Under the nose of a robot vacuum cleaner, two of these meet the sprung pins of its charging dock, which press up with about 2 N and pass 24 V at 0.6 A; that makes 100,000 a year. Each lies against the underside of a plastic floor 3 mm thick, which has two slots, 1.2 by 12.4 mm, with their middles 8.2 mm fore and aft of the contact's centre. The machine drives onto the pins by itself and may miss by a few millimetres, the face sees dust and damp from mopping, and a lead has to be soldered on inside.

The machine parks with some error, so the face is a plate about 16 by 12 mm, large enough for a pin that lands several millimetres off. Brass bends, solders and conducts well. Nickel plating keeps the face clean in damp and under the rubbing pins.

Strip 0.4 mm thick is ample for the current: 0.6 A on 12 × 0.4 mm is 0.13 A/mm². It is also thin enough to fold by hand tool. Both legs have the full width of the plate, pass through the slots, and are folded outward by 60° just where they leave the floor. That clamps the plate without screws or glue, and the pins only press it tighter.

The legs are 8 mm long, so about 5 mm remains beyond the fold, and one of these ends takes the lead. A progressive die trims the strip and bends both legs with an inner radius of 0.4 mm, equal to the thickness.

CAD program (CadQuery, mm):

```python
"""Charge contact."""

import math
import cadquery as cq

CONTACT_SIZE = (16, 12)
CONTACT_T = 0.4


def turned(point, degrees):
    c, s, x, y = math.cos(math.radians(degrees)), math.sin(math.radians(degrees)), point[0], point[1]
    return c * x - s * y, s * x + c * y


def moved(point, degrees, to):
    x, y = turned(point, degrees)
    return to[0] + x, to[1] + y


CONTACT_LEG, CONTACT_BEND, CONTACT_FOLD, CONTACT_KNEE = 8, 0.4, 60, 2.9
CONTACT_TIP = moved((CONTACT_LEG - CONTACT_KNEE, 0), 90 - CONTACT_FOLD, ((CONTACT_SIZE[0] + CONTACT_T) / 2, CONTACT_KNEE))


def make_contact():
    """A plate whose two legs go through the floor and are folded outward over it; one takes the lead."""
    (length, width), t = CONTACT_SIZE, CONTACT_T
    miter = t / 2 * math.tan(math.radians(CONTACT_FOLD / 2))
    knee_in, knee_out = CONTACT_KNEE - miter, CONTACT_KNEE + miter
    half = [
        (length / 2 + t, -t),
        (length / 2 + t, knee_in),
        moved((0, -t / 2), 90 - CONTACT_FOLD, CONTACT_TIP),
        moved((0, t / 2), 90 - CONTACT_FOLD, CONTACT_TIP),
        (length / 2, knee_out),
        (length / 2, 0),
    ]

    def at_heights(*heights):
        return lambda e: any(abs(e.Center().z - z) < 1e-3 for z in heights)

    return (
        cq.Workplane("XZ")
        .polyline(half + [(-a, b) for a, b in half[::-1]])
        .close()
        .extrude(width / 2, both=True)
        # inside of the bends
        .edges("|Y")
        .filter(at_heights(0, knee_in))
        .fillet(CONTACT_BEND)
        # outside of the bends
        .edges("|Y")
        .filter(at_heights(-t, knee_out))
        .fillet(CONTACT_BEND + t)
    )


result = make_contact()
```
